This is the cross member that a brush arm swings on, under the deck of an underwater cleaner. Datum: its middle, x along the pivot axis.

- Pivots: bushes in two hangers, with inner faces 526 mm apart. The pins are shoulder screws with 16 mm of M10 thread, entering along x from each end.
- Arm: 90 mm wide, bolted under the middle with four M8 screws on a 36 x 36 mm square. They reach 15 mm into the beam.
- Ram lever: an aluminium plate 8 mm thick with a 52 mm wide foot, welded on top at x = -230.
- Zinc disc, 50 mm: one M8 screw from below at x = +200.

The ram can pull 2,800 N at 71 mm from the axis, so with the arm jammed the beam carries 200 N m of twist from the lever to the middle. Sea water, 12 a year.

Twist decides the section. In a 60 x 20 mm flat bar, 200 N m gives 200,000 / (0.267 × 60 × 20²) = 31 MPa of shear. That is low enough for 6061-T6 even where the lever's weld has softened it. A tube would be lighter, but it would need end plugs for the pins and pads for the arm.

So the beam is a sawn length of flat bar, 526 mm long to fill the space between the bushes. The 60 mm width takes the lever's 52 mm foot with room for the weld, and the 36 mm bolt square.

Each end is tapped M10, 20 mm deep on the bar's axis, with 5 mm of metal above and below. The four arm holes and the zinc's hole are tapped M8 right through. I drill and tap after welding, so that distortion doesn't move the pivots, then paint.

The part in CadQuery (millimetres):

```python
"""Lift beam."""

import cadquery as cq

BUSH_FLANGE = 2
LIFT_X = 265
BEAM_W = 60
BEAM_T = 20
ARM_BOLTS = (36, 36)
BEAM_ANODE = 200
PITCH = {3: 0.5, 4: 0.7, 5: 0.8, 6: 1, 8: 1.25, 10: 1.5, 12: 1.75}
PIVOT_TAP = (10, 20)


def tapped(body, face, d, depth, pitch=None):
    """Blind threads; the tap drill goes three pitches further."""
    pitch = pitch or PITCH[d]
    drill = round(d - pitch + 0.01, 1)
    for dia, deep in ((d, depth), (drill, depth + 3 * pitch)):
        body = (
            body.faces(face)
            .workplane(centerOption="CenterOfBoundBox")
            .hole(dia, deep)
        )
    return body


BEAM_L = 2 * (LIFT_X - BUSH_FLANGE)
BEAM_ENDS = (">X", "<X")


def make_lift_beam():
    beam = (
        cq.Workplane("XY")
        .box(BEAM_L, BEAM_W, BEAM_T)
        .faces(">Z")
        .workplane(origin=(0, 0, 0))
        .rarray(*ARM_BOLTS, 2, 2)
        .hole(8)
        .faces(">Z")
        .workplane(origin=(0, 0, 0))
        .pushPoints([(BEAM_ANODE, 0)])
        .hole(8)
    )
    for end in BEAM_ENDS:
        beam = tapped(beam, end, *PIVOT_TAP)
    return beam


result = make_lift_beam()
```
